When a snow plow's blade hits an obstacle it tips forward about its lower pin, and a pair of cheeks beside the springs stays upright with the links. From the lower pin's centre, each cheek joins these points: a 16 mm journal at the pin itself, in a flanged bush 18 mm outside and 8 mm deep; an M8 screw to the upper link, 75 mm above; and the M8 end screw of a 16 mm bar, 14 mm ahead and 56 mm up. The springs press on that bar with up to 1.1 kN per cheek. After 60° the edge of a 5 mm plate on the blade's back must land on the cheek, 20 mm behind and 25 mm below the pin, on a face leaning 40° from upright. The blade's return strikes the upper screw's sleeve, perhaps with 12 kN. The yearly need is 100, for use in salt slush.

Three holes and a landing face in one plane make this a flat part: S235, 8 mm thick, laser cut and powder coated. The thickness equals the bush's depth, so the bush is supported over its whole length.

The bush's seat is reamed to 18 mm. The two screw holes are drilled to 8.2 mm, a close fit, because they set where the bar and the upper link stand.

The outline bulges forward round the bar's screw. Below and behind the pin a heel sticks out, with its front face at the angle at which the blade's plate arrives. The face reaches 2.5 mm past that plate's edge, so the whole 5 mm thickness lands on it.

The springs' 1.1 kN is light work: as a beam between the pin and the upper screw the cheek sees about 16 N m. The return blow is only an estimate, so holes and heel need a look after the first trip trials.

The part in FreeCAD (millimetres):

```python
"""Trip cheek. Joins the two links' front pins. The blade's stiffener lands on its heel at the end of the trip. Its origin is the lower pin; x points backward and y up."""

import math
import FreeCAD as App
import Part
from FreeCAD import Vector

SHEET = 3
HEAVY = 8
KINGPIN_D = 16
BUSH_WALL = 1
SCREW_PLAY = 0.2
UPPER_Z = 188
LINK_GAP = 75
PIVOT_Z = (UPPER_Z, UPPER_Z - LINK_GAP)
PIVOT_THREAD = 8
BLADE_R = 156
BLADE_CENTRE = (-186, 150)
BLADE_RAKE = 20
STIFFENER_W = 28
STIFFENER_S = 3
TRIP_RANGE = 60
TRIP_WIRE = 8
TRIP_COIL_R = 20
TRIP_BAR_D = 16
TRIP_BAR_UP = 48


def sin(degrees):
    return math.sin(math.radians(degrees))


def cos(degrees):
    return math.cos(math.radians(degrees))


def turned(point, degrees):
    """A point turned about the z axis."""
    return App.Rotation(Vector(0, 0, 1), degrees).multVec(point)


def outline(points, radius=0):
    """A plate within straight edges, with its corners rounded."""
    face = Part.Face(Part.makePolygon(points + points[:1]))
    face.translate(Vector(0, 0, -HEAVY / 2))
    plate = face.extrude(Vector(0, 0, HEAVY))
    if radius:
        corners = [e for e in plate.Edges if e.BoundBox.ZLength > HEAVY / 2]
        plate = plate.makeFillet(radius, corners)
    return plate


def hole(radius, x, y):
    """A cutter through the plate."""
    return Part.makeCylinder(radius, HEAVY + 2, Vector(x, y, -HEAVY / 2 - 1))


def on_blade(down, ahead):
    """A point (x, y), counted from the floor under the lower pin: so far down the blade's flat foot, and so far ahead of its face."""
    r = BLADE_R - ahead
    return (BLADE_CENTRE[0] + r * cos(BLADE_RAKE) - down * sin(BLADE_RAKE), BLADE_CENTRE[1] - r * sin(BLADE_RAKE) - down * cos(BLADE_RAKE))


def raked(back, up):
    """A point (x, y) so far behind the blade's lower pin, and so far up along its flat foot."""
    return turned(Vector(back, up, 0), -BLADE_RAKE)


STIFFENER_FOOT = turned(Vector(*on_blade(STIFFENER_S, -SHEET), 0) - Vector(0, PIVOT_Z[1], 0), BLADE_RAKE)  # ahead of and below the lower pin
TRIP_BAR = raked(-TRIP_COIL_R - (TRIP_WIRE + TRIP_BAR_D) / 2, TRIP_BAR_UP)

land, top = STIFFENER_FOOT.x + STIFFENER_W, LINK_GAP + 13
heel = [turned(raked(land + back, up), TRIP_RANGE) for back, up in ((0, 0), (0, STIFFENER_FOOT.y - 5), (10, STIFFENER_FOOT.y - 5))]

cheek = outline([Vector(-13, -16, 0), TRIP_BAR + Vector(-11, 2, 0), Vector(-8, top, 0), Vector(13, top, 0), Vector(16, -16, 0)], 11)
cheek = cheek.fuse(outline(heel + [Vector(12, 30, 0)]))
cheek = cheek.cut(hole(KINGPIN_D / 2 + BUSH_WALL, 0, 0))
for x, y in ((TRIP_BAR.x, TRIP_BAR.y), (0, LINK_GAP)):
    cheek = cheek.cut(hole((PIVOT_THREAD + SCREW_PLAY) / 2, x, y))

result = cheek.removeSplitter()
Part.show(result)
```
